- Closes the compartment of the cell that keeps a robot's position counters alive, and carries the cell's circuit board.
- All positions are from the middle of the opening.
- Panel: opening 96 x 76 mm, M6 threads at (±55, ±46), with a foam seal round the opening.
- Board: 90 x 70 mm, with holes at (±40, ±30). It stands on four spacers, each with an M3 stud 4 mm long.
- To change the cell, a fitter should take cover and board out together and work on them in the hand.
- Room: a socket's locking lever reaches to 79 mm from the middle on one side.
- Load: the seal's pressure and a careless boot.
- Dusty hall. 300 a year.

Since the board leaves with the cover, the cover holds the spacers in its own threads. Steel 4.76 mm thick takes the whole 4 mm stud without letting it stick out. It also stays flat between screws 110 mm apart while the foam pushes back.

At 134 x 116 mm the cover overlaps the opening by 19 mm at the ends and 20 mm along the sides. That is wide enough for a seal with the screws passing through it. It stays 12 mm clear of the locking lever. The 10 mm corners keep hands safe.

The part is a flat laser-cut blank with four 6.6 mm clearance holes and four M3 threads. It is tumbled to break the edges and then painted. A folded box would give the board a room of its own, but the space behind the panel already does that.

The model, in build123d:

```python
"""Battery cover."""

import math
from collections import namedtuple
from build123d import *

CLEARANCE = {3: 3.4, 4: 4.5, 5: 5.5, 6: 6.6, 8: 9, 10: 11, 12: 13.5, 16: 17.5, 20: 22}


def polar(radius, angle, centre=(0, 0)):
    return centre[0] + radius * math.cos(math.radians(angle)), centre[1] + radius * math.sin(math.radians(angle))


def shifted(point, step, angle=0):
    return polar(step[1], angle + 90, polar(step[0], angle, point))


def corners_of(x, y):
    return [(x, y), (-x, y), (-x, -y), (x, -y)]


def oblong(length, width, radius=0, centre=(0, 0)):
    return [(*shifted(centre, c), radius) for c in corners_of(length / 2, width / 2)]


MEDIUM = 4.76
BATTERY_LID = (134, 116)
BATTERY_SCREWS = corners_of(55, 46)
BOARD_HOLES = corners_of(40, 30)


def contour(points):
    """A closed wire through (x, y) or (x, y, corner radius)."""
    stops = []
    for before, here, after in zip(points[-1:] + points[:-1], points, points[1:] + points[:1]):
        p = Vector(*here[:2])
        if len(here) < 3 or not here[2]:
            stops.append([p])
            continue
        u, v = (Vector(*before[:2]) - p).normalized(), (Vector(*after[:2]) - p).normalized()
        half = math.acos(u.dot(v)) / 2
        run, rise = here[2] / math.tan(half), here[2] / math.sin(half) - here[2]
        stops.append([p + u * run, p + (u + v).normalized() * rise, p + v * run])
    edges = []
    for here, after in zip(stops, stops[1:] + stops[:1]):
        edges += [Edge.make_three_point_arc(*here)] if len(here) == 3 else []
        edges += [Edge.make_line(here[-1], after[0])] if (here[-1] - after[0]).length > 1e-6 else []
    return Wire(edges)


def outline(points):
    face = Face(contour(list(points)))
    return face if face.normal_at().Z > 0 else Face(contour(list(points)[::-1]))


Blank = namedtuple("Blank", "thick rim holes windows", defaults=((),))  # holes: x, y, diameter, and "tap" or "ream" if they are finished later


def plain(points, size):
    return [(x, y, CLEARANCE[size]) for x, y in points]


def threaded(points, size):
    return [(x, y, size, "tap") for x, y in points]


BATTERY_COVER = Blank(MEDIUM, oblong(*BATTERY_LID, 10), plain(BATTERY_SCREWS, 6) + threaded(BOARD_HOLES, 3))  # comes off with board and cell
blank = BATTERY_COVER

with BuildPart() as plate:
    with BuildSketch():
        add(outline(blank.rim))
        for window in blank.windows:
            add(outline(window), mode=Mode.SUBTRACT)
        for x, y, d, *_ in blank.holes:
            with Locations((x, y)):
                Circle(d / 2, mode=Mode.SUBTRACT)
    extrude(amount=blank.thick)

result = plate.part
```
